Tools on this robot bolt to a face to ISO 9409-1-40-4-M6, which means 50 mm outside, a 25 mm pilot bore, four M6 on 40 mm and a 6 mm dowel on the same circle. The piece that offers that face, 150 a year, fastens to the end of a small reducer's output, 38 mm in diameter with six M4 threads on 17 mm. The tool face must lie 14 mm ahead of that end, and the reducer's fixed housing, 48 mm across, stops 4 mm behind it. The tool weighs 6 kg, its pilot reaches 3.5 mm into the bore, and the drive can twist it with up to 23 N m; tools are changed often. A spot drilled in the outside of the piece, in line with the dowel, must line up with one on the wrist when the joint stands at zero.

With 14 mm between the two faces, both sets of fastenings have to nest. The six M4 screws go inside the pilot bore: their heads reach 12 mm from the axis, in a bore of 12.5 mm radius, and they stand on a web 6 mm thick and end 4 mm below the tool face, 0.5 mm clear of the tool's pilot.

The M6 threads are only 8 mm deep, because their drilled holes end 2 mm from the back, and just 2 mm of metal stands outside them. Frequent tool changes would soon wear such short threads in aluminium, so I use 42CrMo4 and black it. At 23 N m, each M4 passes about 450 N by friction.

The piece is turned. At the back a rim 2 mm deep fits over the reducer's 38 mm output and centres the flange on it, and still clears the fixed housing by 2 mm. The dowel hole is reamed, so that a tool comes back to the same angle.

The part in FreeCAD (millimetres):

```python
"""Tool flange.

z runs forward along the axis from the wrist centre: the end of the reducer's output lies at z = 74, the tool face at z = 88.
"""

import math

import FreeCAD as App
import Part
from FreeCAD import Vector

FLANGE_X = 88  # wrist centre to the tool flange
LEFT = Vector(0, 1, 0)
PITCH = {6: 1}
CLEAR = {4: 4.5}
LEAD_IN = 0.5
POINT, JIG_POINT = 140, 118  # drill points


def facing(at, way):
    """A place whose z looks out of the metal."""
    return App.Placement(at, App.Rotation(Vector(0, 0, 1), way))


def circle_of(z, diameter, count, start=0):
    angles = [math.radians(start + 360 * k / count) for k in range(count)]
    return [App.Placement(Vector(diameter / 2 * math.cos(a), diameter / 2 * math.sin(a), z), App.Rotation()) for a in angles]


def turned(profile):
    """A half section (r, z) revolved about z."""
    points = [Vector(r, 0, z) for r, z in profile]
    half = Part.Face(Part.makePolygon(points + points[:1]))
    return half.revolve(Vector(0, 0, 0), Vector(0, 0, 1), 360)


def holes(at, d, depth, through=False, pitch=0, above=0, reamed=False, point=POINT):
    """Drilled holes. pitch: tapped to depth; above: raw metal over the face."""
    r, core, top = d / 2, (d - pitch) / 2, above + 0.2
    profile = [(0, top), (r, top)]
    if through:
        profile += [(r, -depth - 0.5), (0, -depth - 0.5)]
    else:
        drilled = depth + 3 * pitch + (1 if reamed else 0)
        if pitch:
            profile += [(r, -depth), (core, -depth)]
        profile += [(core, -drilled), (0, -drilled - core / math.tan(math.radians(point / 2)))]
    hole = turned(profile)
    return [hole.transformed(place.toMatrix()) for place in at]


def tapped(at, d, depth):
    return holes(at, d, depth, pitch=PITCH[d])


def clearance(at, d, depth):
    return holes(at, CLEAR[d], depth, through=True)


def zero_marks(*places):
    """Drilled spots, one on each side of a joint, that lie in line at its zero. They tell which turn of the motor the encoder counts from"""
    return holes(places, 3, 1, above=2, point=JIG_POINT)


NOSE_X = 58
TWIST_OUTPUT = 38
TWIST_OUT_Z = 16
TWIST_OUT_CIRCLE = 17
FLANGE_D, FLANGE_PILOT, FLANGE_CIRCLE, FLANGE_WEB = 50, 25, 40, 6
FLANGE_BORE = 9
OUTPUT_X = NOSE_X + TWIST_OUT_Z
BACK_X = OUTPUT_X - 2
WEB_X = OUTPUT_X + FLANGE_WEB

outside = [
    (FLANGE_D / 2 - LEAD_IN, BACK_X),
    (FLANGE_D / 2, BACK_X + LEAD_IN),
    (FLANGE_D / 2, FLANGE_X - LEAD_IN),
    (FLANGE_D / 2 - LEAD_IN, FLANGE_X),
]
inside = [
    (TWIST_OUTPUT / 2 + LEAD_IN, BACK_X),
    (TWIST_OUTPUT / 2, BACK_X + LEAD_IN),
    (TWIST_OUTPUT / 2, OUTPUT_X),
    (FLANGE_BORE / 2 + LEAD_IN, OUTPUT_X),
    (FLANGE_BORE / 2, OUTPUT_X + LEAD_IN),
    (FLANGE_BORE / 2, WEB_X - LEAD_IN),
    (FLANGE_BORE / 2 + LEAD_IN, WEB_X),
    (FLANGE_PILOT / 2, WEB_X),
    (FLANGE_PILOT / 2, FLANGE_X - LEAD_IN),
    (FLANGE_PILOT / 2 + LEAD_IN, FLANGE_X),
]

FLANGE_THREADS = tapped(circle_of(FLANGE_X, FLANGE_CIRCLE, 4, 45), 6, 8)
FLANGE_PIN = App.Placement(Vector(0, FLANGE_CIRCLE / 2, FLANGE_X), App.Rotation())
TOOL_FLANGE_CUTS = (
    clearance(circle_of(WEB_X, TWIST_OUT_CIRCLE, 6), 4, FLANGE_WEB)
    + FLANGE_THREADS
    + holes([FLANGE_PIN], 6, 7, reamed=True)
)
FLANGE_MARK = zero_marks(facing(Vector(0, FLANGE_D / 2, OUTPUT_X + 3), LEFT))

flange = turned(outside + inside[::-1])
result = flange.cut(TOOL_FLANGE_CUTS + FLANGE_MARK)
Part.show(result)
```
